The outer doors of our substation are locked by a flat steel handle, and its end needs something kinder to the hand. The cabin stands in quarries, in sun, rain and dust, from -25 to +40 °C, and people may work it without gloves.

The handle is a powder-coated bar, 30 mm high and 8 mm thick, with square long edges. Measured from its free end, the first 153 mm are clear; then comes the catch that holds it. At rest the bar lies parallel to the door, with 14.8 mm between them, and fingertips must still get in behind.

To unlock, the user lifts the handle slightly and swings it outward. I estimate a pull of up to 160 N at the hand, still to be tested. The grip must not slide off or turn.

Nine doors a cabin make 1350 a year.

EPDM rubber stands sun, ozone and frost, and feels less cold than painted steel. The grip is a cap, compression-moulded over a flat core; with a plain pocket and no undercut, the mould stays cheap enough for 1350 a year.

The pocket is 30 x 8 mm, the bar's bare size, so the rubber stretches a little over the powder coat. Its flat shape can't turn on the bar, and glue keeps it from sliding off.

The space behind the handle limits the thickness. With 3.5 mm of rubber on the flat sides, 11 mm remains for the fingertips. The narrow edges, where the hand presses when it lifts, have 4 mm.

It covers 86 mm of the bar, about the width of a palm, and stops well short of the catch. The closed end, 4 mm thick, covers the bar's cut end. Outside, the long edges are rounded to 4 mm.

CAD program (build123d, mm):

```python
"""Handle grip."""

import math
from build123d import *

HANDLE_H = 30
HANDLE_T = 8
GRIP_L = 90
X = Vector(1, 0, 0)
Y = Vector(0, 1, 0)
CUT = Mode.SUBTRACT


def about(size, middle=0):
    """The two ends of a size that lies evenly about its middle."""
    return middle - size / 2, middle + size / 2


def outline(points):
    """A closed sketch through (u, v) corners; (u, v, radius) is a rounded one."""
    spots, corners = [Vector(*p[:2]) for p in points], []
    for k, (point, at) in enumerate(zip(points, spots)):
        back, on = (spots[k - 1] - at).normalized(), (spots[(k + 1) % len(spots)] - at).normalized()
        radius, half = point[2] if len(point) > 2 else 0, math.radians(back.get_angle(on)) / 2
        reach = radius / math.tan(half)
        corners.append([at + back * reach, at + (back + on).normalized() * (radius / math.sin(half) - radius), at + on * reach] if radius else [at])
    sides = [Edge.make_line(a[-1], b[0]) for a, b in zip(corners[-1:] + corners, corners) if (b[0] - a[-1]).length > 1e-6]
    with BuildSketch() as sketch:
        make_face(sides + [Edge.make_three_point_arc(*corner) for corner in corners if len(corner) > 1])
    return sketch.sketch


def oblong(us, vs, radius=0):
    """A rectangle between two pairs of ends, with rounded corners."""
    return outline([(us[0], vs[0], radius), (us[1], vs[0], radius), (us[1], vs[1], radius), (us[0], vs[1], radius)])


def prism(sketch, axis, ends, mode=Mode.ADD):
    """Extrudes a sketch between two ends along X (drawn in y, z), Y (in x, z) or Z (in x, y)."""
    plane = Plane.YZ if axis == X else Plane.XZ if axis == Y else Plane.XY
    extrude(Pos(axis * ends[0]) * plane.location * sketch, ends[1] - ends[0], dir=axis, mode=mode)


def block(xs, ys, zs, mode=Mode.ADD):
    with Locations((sum(xs) / 2, sum(ys) / 2, sum(zs) / 2)):
        Box(*(abs(b - a) for a, b in (xs, ys, zs)), mode=mode)


with BuildPart() as piece:
    prism(oblong(about(HANDLE_T + 7), about(HANDLE_H + 8), 4), X, (-4, GRIP_L - 4))
    block((0, GRIP_L), about(HANDLE_T), about(HANDLE_H), CUT)

result = piece.part
```
